The video aerial of a small drone is a 5.8 GHz dipole at the end of a thin coaxial cable. The cable's bare core forms the outer half, 12.9 mm long. This piece is the other half: a conductor that surrounds the cable and runs back along it from the point where the core emerges.

At that point it must be soldered to the cable's braid all round. Elsewhere it must stay clear of the cable, which is 1.6 mm across. Afterwards a clear shrink tube, 4.8 mm inside before heating, slides over it from the tip; no edge may cut the tube.

The aerial sticks out behind the craft, held only by its cable, so keep it light. It works in dry halls and gets knocked about. We need 2,000 a year.

A cup open toward the craft does this: closed where it meets the braid, clear of the cable everywhere else. I turn it from C360 brass bar, which solders well, and nickel plate it.

It is 4.4 mm across, so the 4.8 mm tube slides over. The bore is 3.2, which leaves 0.8 mm all round the cable and a wall of 0.6. The closed end is 0.8 thick, with a 1.7 mm hole: the cable passes with 0.05 to spare on each side, and once its jacket is stripped there, solder can bridge the gap to the braid. Drilling the small hole and then the larger bore gives the whole inside from one end. The larger drill must be ground flat: a common 118° point would leave only 0.35 of the end's 0.8 mm at the hole, where the solder holds.

A 0.15 chamfer breaks the outer edge at the open end for the shrink tube. Tumbling dulls the edge at the closed end.

The sleeve is 9.5 mm long, shorter than the 12.9 mm core. How well the two halves match has to be measured on a finished aerial.

The model, in FreeCAD:

```python
"""Antenna sleeve. Lower half of the dipole: a cup whose end is soldered to the braid."""

import FreeCAD as App
import Part
from FreeCAD import Vector

SLEEVE_D, SLEEVE_L, SLEEVE_BORE, SLEEVE_END, SLEEVE_HOLE, SLEEVE_CHAMFER = 4.4, 9.5, 3.2, 0.8, 1.7, 0.15

sleeve = Part.makeCylinder(SLEEVE_D / 2, SLEEVE_L)
bottom_edges = [e for e in sleeve.Edges if abs(e.CenterOfMass.z) < 0.01]
sleeve = sleeve.makeChamfer(SLEEVE_CHAMFER, bottom_edges)
sleeve = sleeve.cut(Part.makeCylinder(SLEEVE_BORE / 2, SLEEVE_L - SLEEVE_END))
sleeve = sleeve.cut(Part.makeCylinder(SLEEVE_HOLE / 2, SLEEVE_L))

result = sleeve
Part.show(result)
```
